Please design the driven pulley for the last axis of a robot's wrist. It sits on the end of a shaft, close under a plastic cover.

Datum: the outer face of the shaft bearing's inner ring, 13.8 mm across, against which the pulley is drawn; z outward. The shaft is 10 mm in diameter and ends at z = 6.5. It has a 3 x 3 x 6 mm key standing 1.2 mm proud, and an M3 thread in its end for a screw and a washer 15 mm across and 1 mm thick.

The belt has curvilinear teeth of 3 mm pitch, is 6 mm wide and runs centred on z = 5. The ratio to the motor's 25 teeth is 36:25. The motor's pulley has a flange on the inner side only. Under the pulley a fixed face lies flush with the datum, out to 38 mm across. Round it a fixed ring, 38.4 mm in the bore, rises to z = 1 under the belt. The cover lies at z = 10.5.

Peak torque 1.24 N m, top speed 4,900 rpm, 1,200 a year.

The ratio gives 36 teeth, a rim of 33.6 mm. I turn it from 6061-T6, mill the grooves and broach the keyway. Aluminium keeps the inertia low at 4,900 rpm.

The toothed face is 7 mm wide for the 6 mm belt. There is one flange, on the outer side. The motor's pulley guides the other edge, so a second flange is not needed, and it would leave only 0.5 mm over the fixed face.

A hub 13 mm across stands 1.5 mm toward the bearing. It touches only the inner ring and lifts the teeth 1.5 mm clear of the fixed face, and the belt 1 mm clear of the ring round it. The outer end is sunk 2.5 mm deep and 16 mm wide for the washer and screw, so the whole pulley is 9.5 mm long and passes under the cover.

The key carries 1.24 N m / 5 mm = 248 N on 1.2 × 6 mm, or 34 MPa, which the aluminium takes easily.

The hub's wall is 1.5 mm and the keyway 1.4 mm deep, so a keyway of that depth alone leaves a sliver of 0.1 mm over it, and its corners break through. The keyway is therefore open through the hub's wall, 3 mm wide over the hub's 1.5 mm of length. This slot is milled from the hub's end before the keyway is broached, so no sliver can come loose beside the bearing.

The part in FreeCAD (millimetres):

```python
"""J6 pulley. Here z = 0 is its outer face and z runs inward: the brief's datum, the bearing's inner ring, lies at z = 9.5."""

import FreeCAD as App
import Part
from FreeCAD import Vector
from math import cos, pi, radians, sin, sqrt, tan

# GT_3
PITCH, LINE, DEEP, ROOT, FLANK, TIP = 3, 0.38, 1.15, 0.85, 14, 0.25
FLANGE, FACE, RIM = 1, 7, 1.3

# SMALL_END
KEY, IN_HUB, WASHER = 3, 1.4, 15

TEETH, BORE, HUB, SUNK = 36, 10, 1.5, 2.5
Z = Vector(0, 0, 1)


def groove_side(r):
    """The +y side of the groove on the x axis: the centres of its root and tip arcs, and the flank's normal into the metal."""
    lean = radians(FLANK)
    root, up, into = Vector(r - DEEP + ROOT, 0, 0), Vector(cos(lean), sin(lean), 0), Vector(-sin(lean), cos(lean), 0)
    foot = root + into * (ROOT + TIP)
    along = foot.dot(up)
    return root, foot + up * (sqrt(along ** 2 - foot.dot(foot) + (r - TIP) ** 2) - along), into


def toothed_rim(r):
    root, tip, into = groove_side(r)
    out = Vector(tip).normalize()
    low, high, land = root + into * ROOT, tip - into * TIP, out * r
    bend = tip + (out - into).normalize() * TIP

    def other(p):
        return Vector(p.x, -p.y, 0)

    edges = []
    for k in range(TEETH):
        turn = App.Rotation(Z, 360 * k / TEETH)
        following = App.Rotation(Z, 360 * (k + 1) / TEETH)
        middle = Vector(r * cos(pi / TEETH), r * sin(pi / TEETH), 0)

        def at(p):
            return turn.multVec(p)

        edges += [
            Part.Arc(at(other(land)), at(other(bend)), at(other(high))).toShape(),
            Part.LineSegment(at(other(high)), at(other(low))).toShape(),
            Part.Arc(at(other(low)), at(Vector(r - DEEP, 0, 0)), at(low)).toShape(),
            Part.LineSegment(at(low), at(high)).toShape(),
            Part.Arc(at(high), at(bend), at(land)).toShape(),
            Part.Arc(at(land), at(middle), following.multVec(other(land))).toShape(),
        ]
    return Part.Wire(edges)


# One flange, at z = 0: the two pulleys of a belt face opposite ways, and so guide it on both sides.
# The hub meets the bearing's inner ring; the other end is sunk for the washer.
r = TEETH * PITCH / 2 / pi - LINE
bore = BORE / 2
hub = bore + 1.5
end = FLANGE + FACE
high = end + HUB

teeth = Part.Face(toothed_rim(r))
teeth.translate(Vector(0, 0, FLANGE))
wheel = Part.makeCylinder(r + RIM, FLANGE).multiFuse([
    teeth.extrude(Vector(0, 0, FACE)),
    Part.makeCylinder(hub, HUB, Vector(0, 0, end)),
]).removeSplitter()

wheel = wheel.cut(Part.makeCylinder(bore, high))
wheel = wheel.cut(Part.makeCylinder(WASHER / 2 + 0.5, SUNK))
wheel = wheel.cut(Part.makeCone(bore, bore + 0.3, 0.3, Vector(0, 0, high - 0.3)))

# keyway
wheel = wheel.cut(Part.makeBox(bore + IN_HUB, KEY, high, Vector(0, -KEY / 2, 0)))
wheel = wheel.cut(Part.makeBox(bore + 2, KEY, HUB, Vector(0, -KEY / 2, end)))  # open through the hub's wall, of which only a sliver of 0.1 would be left

result = wheel.removeSplitter()
Part.show(result)
```
